A small stainless bridge plate, 83 mm wide, is welded along the top of this part, which spans between two posts at the entry of a jar turntable.

Measure from the middle of the span. The posts' axes are at ±67.5 mm. Each post has an upright pocket facing you, 8 mm wide and 17 mm tall, with its floor at ±63.5 mm and its mouth at about ±57.5 mm. An M5 screw comes through each floor and reaches 9 mm into your part. Before the screws are tightened, the part must slide up and down by 1.5 mm each way to set the plate's height.

The plate hangs out to one side: a jar on its far edge presses with 15 N at 58 mm from your axis, and the plate must not tip. It gets wet and is wiped every day. Yearly need: 300.

The jar twists the bar with 15 N × 58 mm = 0.87 N m. Screw friction alone might let go, so I mill two flats at each end that fit the upright pockets. They are 7.9 mm apart, which leaves 0.1 mm to slide, and 6.5 mm long, slightly more than the pocket's depth.

The body is 10 mm bright bar in stainless 304, which welds to the plate and needs little more than facing, drilling, tapping and milling. At the flats, 1.45 mm of metal remains on either side of the M5 thread.

The length is 127 mm, so both ends meet the pocket floors and the screws clamp metal on metal. The threads are 14 mm deep for 9 mm of screw. The 0.1 mm of play could still let the plate's far edge sag by about 1 mm, so the plate is held square while the screws are tightened.

The part in build123d (millimetres):

```python
"""Plate bar. The middle of the span is the origin; the bar runs along z, and y is up."""

from build123d import *

ENTRY_W = 115  # clear width between the posts: passes a 110 mm container
POST_D = 20
BAR_D = 10
BAR_THREAD, BAR_DRILL = 14, 18  # M5
BAR_FLATS, BAR_FLATS_L, BAR_PLAY = 8, 6.5, 0.1  # flats at its ends, let into the posts, keep the plate from tipping
POCKET_IN = 4
EDGE = 0.5
TAP_DRILL = {4: 3.3, 5: 4.2, 6: 5, 8: 6.8, 12: 10.2}
CLEAR = {4: 4.5, 5: 5.5, 6: 6.6, 8: 9}  # ISO 273
ENTRY_POST_Y = (ENTRY_W + POST_D) / 2
BAR_L = 2 * (ENTRY_POST_Y - POCKET_IN)
DOWN = (Align.CENTER, Align.CENTER, Align.MAX)


def tapped_hole(d, thread, drill, mouth):
    """What drill, tap and countersink take from a blind hole, from z = 0 downward."""
    core = TAP_DRILL[d] / 2
    with BuildPart() as hole:
        with BuildSketch(Plane.XZ):
            Polygon((0, 0), (0, -drill - 0.6 * core), (core, -drill), (core, -thread), (d / 2, -thread), (d / 2, (d - mouth) / 2), (mouth / 2, 0), align=None)
        revolve(axis=Axis.Z)
    return hole.part


hole = tapped_hole(5, BAR_THREAD, BAR_DRILL, CLEAR[5])
with BuildPart() as bar:
    Cylinder(BAR_D / 2, BAR_L)
    chamfer(bar.edges().filter_by(GeomType.CIRCLE), EDGE)
    with Locations((0, 0, BAR_L / 2), Location((0, 0, -BAR_L / 2), (180, 0, 0))):
        add(hole, mode=Mode.SUBTRACT)
        with GridLocations(BAR_FLATS - BAR_PLAY + BAR_D, 0, 2, 1):
            Box(BAR_D, BAR_D, BAR_FLATS_L, align=DOWN, mode=Mode.SUBTRACT)

result = bar.part
```
